An upright 6 mm rod in a circuit breaker drops 9 mm on closing and so blocks the breaker from being moved. This part guides the rod's upper end and carries its return spring.

The rod stands 37 mm in front of the flat face of a moulded casing, the only thing to fix to. Take the rod's axis and the level of the spring's foot as datum. The spring is 12 mm in diameter, stands on this part and pushes with at most 5 N. When the rod is up, a clip on it, 9 mm across, stops against this part's underside. A second guide holds the rod 159 mm lower.

To the right, a window in the casing starts 7.5 mm from the rod's axis and reaches from 7 mm below the datum to 57 mm above. A link swings through it, so keep it clear. To the left there are 23 mm up to a steel wall. Assembly is from the front. 20,000 a year.

With only 5 N to carry, this is a matter of reach and access. An angle folded from one strip does it: a shelf that runs 46 mm out from the casing, and a leg that turns down against the casing's face.

The shelf has a 6.2 hole for the 6 mm rod. The spring stands on its top round the hole, and the rod's clip meets its underside. The other guide is 159 mm lower, so the sheet's 4 mm is guide enough here.

The leg goes down because the spring and the lever that pushes the rod are above. Two M4 screws hold it, 9 mm to the left of the rod: straight behind it, the rod would stand in the screwdriver's way. So the bracket is lopsided, 16 mm to the left of the axis and 7.5 to the right, where it ends at the window's edge.

Mild steel is pierced, blanked and folded with a 4 mm inside radius, then zinc plated.

The model, in CadQuery:

```python
"""Interlock bracket.

X runs to the right, Y to the rear and Z up, from the whole breaker's origin:
the rod's axis is at x = -119, y = 73, and the spring's foot at z = 212.9."""

import math
import cadquery as cq

BRACKET_T = 4
CASING_Y = (110, 185, 262)
POLE_SHAFT = (92, 262)
LOBE = 32
POLE_SWING = 55
COIL_SPRING_L = 16
INTERLOCK = (-119, 73)
INTERLOCK_STROKE = 9
INTERLOCK_LEVER = 195
INTERLOCK_TOP = POLE_SHAFT[1] + LOBE * math.sin(math.radians(INTERLOCK_LEVER + POLE_SWING)) - 9 + INTERLOCK_STROKE
INTERLOCK_SEAT, INTERLOCK_SCREWS = INTERLOCK_TOP - 3 - COIL_SPRING_L, [(INTERLOCK[0] - 9, z) for z in (186, 196)]

t, (x, y), face = BRACKET_T, INTERLOCK, CASING_Y[0]

# Bent strip: inside radius t, outside radius 2 t
part = (
    cq.Workplane("YZ", origin=(x - 16, 0, 0))
    .polyline([
        (y - 9, INTERLOCK_SEAT),
        (face, INTERLOCK_SEAT),
        (face, 180),
        (face - t, 180),
        (face - t, INTERLOCK_SEAT - t),
        (y - 9, INTERLOCK_SEAT - t),
    ])
    .close()
    .extrude(16 + 7.5)
    .edges("|X and >Y and >Z")
    .fillet(2 * t)
    .edges("|X")
    .edges(cq.selectors.NearestToPointSelector((x, face - t, INTERLOCK_SEAT - t)))
    .fillet(t)
)

# Interlock hole in the seat, screw holes in the flange
part = (
    part
    .copyWorkplane(cq.Workplane("XY", origin=(0, 0, INTERLOCK_SEAT)))
    .pushPoints([INTERLOCK])
    .hole(6.2, t)
    .copyWorkplane(cq.Workplane("XZ", origin=(0, face - t, 0)))
    .pushPoints(INTERLOCK_SCREWS)
    .hole(4.5, t)
)

result = part
```
